- Turns the lead screw's rotation into the pull that bends a prosthetic thumb.
- Datum: the screw's axis and the nut's own middle.
- Screw: M4 x 0.7, stainless steel, greased. At the start of travel its full thread ends 2.2 mm beyond the nut's middle.
- Guide: two flat aluminium rails, 7.08 mm apart, on a frame 12 mm wide. At the end of the 7.8 mm travel, the slot between them closes 3.6 mm beyond the nut's middle, with 1.6 mm corner radii.
- Two flat links, one on each side of the frame, hang on studs that stand on the nut's cross axis. Each stud has a 2.02 mm shank, 2.9 mm long.
- Load: 460 N along the screw and, from the links' slant, 200 N against one rail.
- The nut must not turn, and the screw must hold the load without current.
- 1,000 a year.

A plain block does all of this. At 7 mm high it slides between the rails with 0.08 mm of play, and its flat sides stop it turning. It is as wide as the frame, 12 mm, so the links lie straight against its ends.

It is 6 mm long, which leaves 0.6 mm at the end of the slot. At the start of travel more than seven turns of M4 are engaged, with about 28 mm² of thread flank left beside the cross hole: 460 N is 16 MPa. Edges rounded to 0.8 mm would clear the slot's corners only while the nut runs midway between the rails. Pressed against one rail by the links, such a nut meets the corner 0.2 mm before the end of its travel and overlaps it by 0.02 mm at the end. The edges are therefore rounded to 1.2 mm: at the end of travel the flat sides stop 0.2 mm short of where the corners begin, and the nut runs clear on either rail.

Free-cutting brass C360 runs on a stainless screw and on aluminium rails without seizing, and it mills and taps cleanly. One 2 mm hole is reamed right through across the block, so both studs share an axis. They are pressed in from the two ends and stop about 1 mm short of the screw.

The part in CadQuery (millimetres):

```python
"""Thumb nut."""

import cadquery as cq

PIN_D = 2
SCREW_D = 4
THUMB_W = 12
THUMB_NUT_L = 6
THUMB_NUT_H = 7
THUMB_NUT_EDGE = 1.2  # clears the corners of the slot's end, even with the nut pressed against one rail


def thumb_nut_blank():
    return cq.Workplane("XY").box(THUMB_NUT_L, THUMB_W, THUMB_NUT_H).edges("|Y").fillet(THUMB_NUT_EDGE)


blank = thumb_nut_blank()

result = (
    blank
    .faces(">Y").workplane(origin=(0, 0, 0)).hole(PIN_D)
    .faces(">X").workplane(origin=(0, 0, 0)).hole(SCREW_D)
)
```
